Two robot carriages share one track. On the facing edge of each deck stands this bracket: it carries a distance sensor, and it either holds or meets the middle buffer. Datum: the deck's top at its edge, on the track's centre line.

- Deck threads: two M12, 30 mm in from the edge, 30 mm to each side.
- Buffer axis: 122 mm up, on the centre line. One carriage has a 40 mm rod there, held by an M10 screw from behind. The other offers a flat for a 50 mm buffer.
- Planned push: 13 kN along that axis, when both carriages meet at 1 m/s.
- Sensor with an M18 × 1 barrel, 70 mm up and 30 mm to one side. The two brackets face each other turned by 180°, and each sensor needs a plain surface opposite.
- Two 10 mm gussets, 100 mm between centres, are welded into the back.
- 200 a year.

Both carriages get the same bracket. With the sensor off centre, each beam lands on the plain half of the other's face, so no separate target is needed.

The form is an angle: rolled 150 × 100 × 12 in S235, sawn 120 mm wide. The tall leg faces the other carriage and the 100 mm foot points inward. Alone, the upright would see 13,000 × 98 / (120 × 12²/6) = 440 MPa where its root radius ends, 24 mm up, nearly twice the yield point. That is why the gussets are there, and why the part is 120 mm wide: they fit with 5 mm beside them for a weld.

The push tips the bracket about the rear of its foot. The M12 screws lie 70 mm from there, so each holds 13 × 122 / 70 / 2 = 11 kN. On the bare angle their heads wouldn't sit flat: its root radius of 12 mm ends 24 mm from the front face, and the 18 mm heads reach to 30 - 9 = 21 mm, where it stands 0.4 mm high. So each of the two holes has a 20 mm spot face, sunk 0.5 mm into the foot. Both are cut before the gussets go in, on a holder slim enough to pass the tall leg, 18 mm from the holes' axes.

The sensor screws straight into the 12 mm leg. The buffer's hole is a plain 11 mm, and on the second bracket it stays empty.

The part in CadQuery (millimetres):

```python
"""Stop bracket."""

import cadquery as cq

STOP_ANGLE, STOP_WALL, STOP_W, STOP_Z, SENSOR_AT = (100, 150), 12, 120, 122, (-30, 70)
STOP_SCREWS = 60
STOP_SCREWS_IN = 30
STOP_ROOT = 12  # radius in the rolled angle's inner corner
M10_CLEAR = 11
M12_CLEAR, M12_SINK = 13.5, 20
SENSOR_D = 18
SINK_DEPTH, SINK_OVER = 0.5, 1

bracket = (
    cq.Workplane("XZ")
    .polyline([
        (0, 0),
        (0, STOP_ANGLE[1]),
        (-STOP_WALL, STOP_ANGLE[1]),
        (-STOP_WALL, STOP_WALL),
        (-STOP_ANGLE[0], STOP_WALL),
        (-STOP_ANGLE[0], 0),
    ])
    .close()
    .extrude(STOP_W / 2, both=True)
    .edges(cq.selectors.NearestToPointSelector((-STOP_WALL, 0, STOP_WALL)))
    .fillet(STOP_ROOT)
)

# spot-faced, as the heads reach onto the root radius
bracket = (
    bracket
    .copyWorkplane(cq.Workplane("XY", origin=(-STOP_SCREWS_IN, 0, STOP_WALL + SINK_OVER)))
    .pushPoints([(0, -STOP_SCREWS / 2), (0, STOP_SCREWS / 2)])
    .cboreHole(M12_CLEAR, M12_SINK, SINK_DEPTH + SINK_OVER)
)

bracket = (
    bracket
    .copyWorkplane(cq.Workplane("YZ"))
    .pushPoints([(0, STOP_Z)])
    .hole(M10_CLEAR)
    .copyWorkplane(cq.Workplane("YZ"))
    .pushPoints([SENSOR_AT])
    .hole(SENSOR_D)
)

result = bracket
```
